Two M3 screws hold the wing on a model airplane, and this part takes them inside the body and also steadies the motor's mounting plate. Measured from the centre plane and aft from the wing's leading edge, the screws stand at x = ±20, y = 87. Each is tightened to 0.2 N m, presses down through a 10 mm spacer on the part's top face at z = 55.7, and runs into a blind nut with a 4.1 mm barrel and a 9 mm flange below.

The motor plate is 3 mm thick with its front face at y = 128 and the motor's axis at z = 66. It delivers 5.5 N of forward thrust and up to 0.085 N m of torque. The body is 46 mm wide inside at the screws, with 9 mm walls that may be slotted. We build 10,000 airplanes a year, one part in each.

Each screw pulls about 330 N. Under the nut's flange, 49 mm² around a 4.3 mm hole, that is 6.7 MPa, which plywood takes. The part is therefore one flat piece of 3 mm plywood, laser cut.

Its body is 54 x 18 mm, so each end sits 3 to 5 mm deep in a wall slot. Two stays, 9.5 mm wide, run 32 mm aft to the motor plate and end in 5 mm tenons as long as that plate is thick. Their shoulders take the thrust.

Torque puts 85 / 26 = 3.3 N on each stay, up on one and down on the other. With the thrust acting 11.8 mm above the stays, bending at their roots is about 137 N mm on 14.2 mm³, or 10 MPa. That needs the face grain to run fore and aft, and the sheet must be laid so for cutting: with the grain across, only the middle ply of three, 1 mm thick, carries the stays, on 1.6 mm³ at nearly 90 MPa, about where the wood breaks. A slot of 20 x 8 mm lies between the screws.

CAD program (OpenSCAD, mm):

```openscad
// Nut plate. Its stays take the motor's thrust and torque from the firewall to the wing screws.
//
// x and y are the airplane's; the underside lies on z = 0, which is z = 52.7 in the airplane.

$fn = 96;

THICK_PLY = 3;
NUT_PLATE_Y = [78, 96];
NUT_PLATE_HALF = 27;
STAY_X = [8.5, 18];  // the nut plate's two stays, tenoned into the firewall
STAY_TENON_X = [10.5, 15.5];
FIREWALL_Y = 128;
SCREW_X = 20;
SCREW_Y = 87;
MOTOR_Y = FIREWALL_Y + THICK_PLY;
eps = 0.01;

// A rectangle, a to b by c to d.
module span(a, b, c, d) {
    translate([a, c]) square([b - a, d - c]);
}

module stay() {
    span(STAY_X[0], STAY_X[1], NUT_PLATE_Y[1] - eps, FIREWALL_Y);
    span(STAY_TENON_X[0], STAY_TENON_X[1], FIREWALL_Y - eps, MOTOR_Y);
}

module slot(length, width) {
    hull()
        for (side = [-1, 1])
            translate([side * (length - width) / 2, 0]) circle(d = width);
}

linear_extrude(THICK_PLY)
    difference() {
        union() {
            stay();
            mirror([1, 0]) stay();
            span(-NUT_PLATE_HALF, NUT_PLATE_HALF, NUT_PLATE_Y[0], NUT_PLATE_Y[1]);
        }
        for (x = [SCREW_X, -SCREW_X])
            translate([x, SCREW_Y]) circle(2.15);
        translate([0, SCREW_Y]) slot(20, 8);
    }
```
